On a robot's vertical swing shaft, a nut clamps a stack of parts up against a shoulder. One place in the stack is empty, between a ball bearing and a flat steel plate that turns with the shaft.

Interfaces, measured down from the bearing's lower face:

- The shaft is 12 mm across.
- The bearing's inner ring is 15.8 mm across at its shoulder; only this ring may be touched.
- A circlip under the outer ring stands still, and its ears come in to a 17 mm circle.
- The fixed bearing housing ends at 3 mm.
- The turning plate's upper face is at 4 mm.

The stack is clamped with up to 2 kN. Nothing may rub as the shaft turns. Ten a year.

The gap asks for a plain ring 4 mm long. That length holds the turning plate 1 mm below the fixed housing.

The outside diameter is the real choice. It must stay inside the inner ring's 15.8 mm shoulder and away from the circlip's ears. At 14.6 mm it bears on the inner ring alone and leaves 1.2 mm to the ears all round.

The bore is 12.1 mm, so the ring slides onto the 12 mm shaft by hand and the clamping force goes through its faces.

That leaves an area of 52 mm². Under 2 kN it carries 38 MPa, little for stainless 303, which also needs no coating that could wear or change the length. The ring is turned from bar and parted off.

The part in FreeCAD (millimetres):

```python
"""Shaft collar. z = 0 is its lower face, on the turning plate; the bearing's lower face is at z = 4."""

import FreeCAD as App
import Part
from FreeCAD import Vector

SHEET_T = 2
PLATE_T, LOW_Z, PILLAR_L = 3, 227, 117  # LOW_Z: underside of the lower plate
LOW_TOP = LOW_Z + PLATE_T
TOP_Z = LOW_TOP + PILLAR_L
TOP_TOP = TOP_Z + PLATE_T
SWING_FT = 9
SWING_SEAT_LIP = (20, 1.5)
SWING_BEARING = (12, 24, 6, 15.8)  # 6901
SWING_SPAN = 20  # between the bearings' middles
SWING_SHOULDER_Z = TOP_TOP + SWING_FT - SWING_SEAT_LIP[1]
SWING_LOW_Z = SWING_SHOULDER_Z - SWING_BEARING[2] - SWING_SPAN
SPACER_PLAY = 0.1
SPACER_D = 14.6
CROWN_SHIM = (12, 18, 0.5)  # DIN 988, below the turning plate; keep the nominal 0.5 here, as the shim that is fitted doesn't change the collar
BEVEL_Z = 307
CROWN_BACK = 18
STRIKER_Z = BEVEL_Z + CROWN_BACK + CROWN_SHIM[2]


def make_ring(bore, outside, length):
    ring = Part.makeCylinder(outside / 2, length)
    return ring.cut(Part.makeCylinder(bore / 2, length))


SHAFT_COLLAR = (SWING_BEARING[0] + SPACER_PLAY, SPACER_D, SWING_LOW_Z - STRIKER_Z - SHEET_T)

result = make_ring(*SHAFT_COLLAR)
Part.show(result)
```
